Closing panel for the back of a robot's base, carrying all its outside connections. Measure y across from the middle (positive to the robot's left) and z up from the bench.

- Base: 135 mm wide at the rear, M3 threads at y ±64.3, z 30, 100, 170 and 240. Another cover starts at z = 263.
- Connectors: IEC C14 mains inlet with built-in fuse, for a 28 x 32 mm opening; 25-pin and 15-pin D-subs; RJ45; USB B; two terminal headers with 44 x 14 mm openings; air unions, one M12 and two M14.
- Two M4 earth points, one for the inlet alone.
- Inside, a processor board with its plugs fills the space from the right wall to y = −20, up to z = 187. Air tubes rise through a neck above that.
- It must come off with everything connected inside.
- Indoors, IP20; 3,000 a year.

The processor board decides the layout. All sockets stand to its left, the nearest flange at y = −18.5, so none runs into the board when the plate closes.

Mains sits lowest, at z = 32, with its own earth stud beside it. The 25-pin and 15-pin sockets follow at 66 and 86, the two headers at 108 and 130, and network and USB at 152. The air unions are in a row at 184, close to the neck that their tubes climb.

A flat 1.5 mm sheet of DC01 steel suits the standard panel openings, and laser cutting makes them all in one pass. The plate is 135 mm wide and runs from z = 3 to 262.5, clear of the bench and of the cover above.

Eight M3 screws hold it, so it comes away whole with its sockets. The edges are brushed before powder coating. Both earth points are masked on the inside, 10 mm across, so that the lugs on their pressed-in studs lie on bare steel.

CAD program (build123d, mm):

```python
"""Rear plate. Seen from behind: x is the robot's -y, and y its height."""

from math import radians, tan
from build123d import *

def slope(angle):
    return tan(radians(angle))


CLEARANCE = {3: 3.4, 4: 4.5, 5: 5.5, 6: 6.6, 8: 9.0}
PED_HALF = 67.5
REAR_SCREWS = [(side * 64.3, z) for z in (30, 100, 170, 240) for side in (-1, 1)]  # y, z
LID_SHEET = 1.5
INLET_EARTH = (-16, 22)
REAR_EARTH = (50, 55)
REAR_PLATE_Z = (3, 262.5)
MAINS_INLET = ((28, 32), 40, 3, 28)  # IEC 60320 C14
DB25, DA15 = ((42.5, 11.4), 47, 6.2, 12), ((28.8, 11.4), 33.3, 6.2, 12)  # IEC 60807-3 D-sub shells B and A, mounted from the rear
D_ANGLE = 10
D_CORNER = 2.5
IO_HEADER, RJ45, USB_B = ((44, 14), 54, 8, 14), ((17, 15), 27, 2, 20), ((13, 12), 27, 2, 18)
INLET_AT, STOP_AT, PENDANT_AT, LAN_AT, USB_AT = (22, 32), (14, 66), (14, 86), (-2, 152), (36, 152)  # y, z
IO_AT, REAR_AIR_AT = [(14, 108), (14, 130)], [(-1, 184), (18, 184), (39, 184)]
AIR_6 = dict(thread=14, height=13.5, hex=17, tube=6, inner=13)
AIR_4 = dict(thread=12, height=11.5, hex=14, tube=4, inner=12)
CUT = Mode.SUBTRACT


def rounded(corners):
    """A face through (x, y) or (x, y, radius) corners."""
    with BuildSketch() as sketch:
        Polygon(*[c[:2] for c in corners], align=None)
        for corner in corners:
            if len(corner) > 2:
                fillet(sketch.vertices().sort_by_distance((*corner[:2], 0))[0], corner[2])
    face = sketch.sketch.face()
    return face if face.normal_at().Z > 0 else -face


def d_shape(width, height):
    half = width / 2 + D_CORNER * (1 / slope(45 - D_ANGLE / 2) - 1)
    narrow = half - height * slope(D_ANGLE)
    return rounded([(x, y, D_CORNER) for x, y in ((half, height / 2), (-half, height / 2), (-narrow, -height / 2), (narrow, -height / 2))])


def socket_opening(kind):
    opening, span, *_ = kind
    with BuildSketch() as cutout:
        if kind in (DB25, DA15):
            add(d_shape(*opening))
            SlotCenterToCenter(span, CLEARANCE[3] - 0.2)
        else:
            RectangleRounded(*opening, 2)
            with GridLocations(span, 0, 2, 1):
                Circle(CLEARANCE[3] / 2 - 0.1)
    return cutout.sketch


def rear_sockets():
    return [(DB25, STOP_AT), (DA15, PENDANT_AT), (MAINS_INLET, INLET_AT), (RJ45, LAN_AT), (USB_B, USB_AT), *[(IO_HEADER, place) for place in IO_AT]]


z0, z1 = REAR_PLATE_Z
seen = lambda *places: Locations(*[(-y, z) for y, z in places])
with BuildPart() as plate:
    with BuildSketch():
        with Locations((0, (z0 + z1) / 2)):
            RectangleRounded(2 * PED_HALF, z1 - z0, 2)
        with seen(*REAR_SCREWS):
            Circle(CLEARANCE[3] / 2, mode=CUT)
        for kind, place in rear_sockets():
            with seen(place):
                add(socket_opening(kind), mode=CUT)
        for kind, place in zip((AIR_4, AIR_6, AIR_6), REAR_AIR_AT):
            with seen(place):
                Circle(kind["thread"] / 2 + 0.2, mode=CUT)
        with seen(INLET_EARTH, REAR_EARTH):
            Circle(4 / 2, mode=CUT)
    extrude(amount=LID_SHEET)

result = plate.part
```
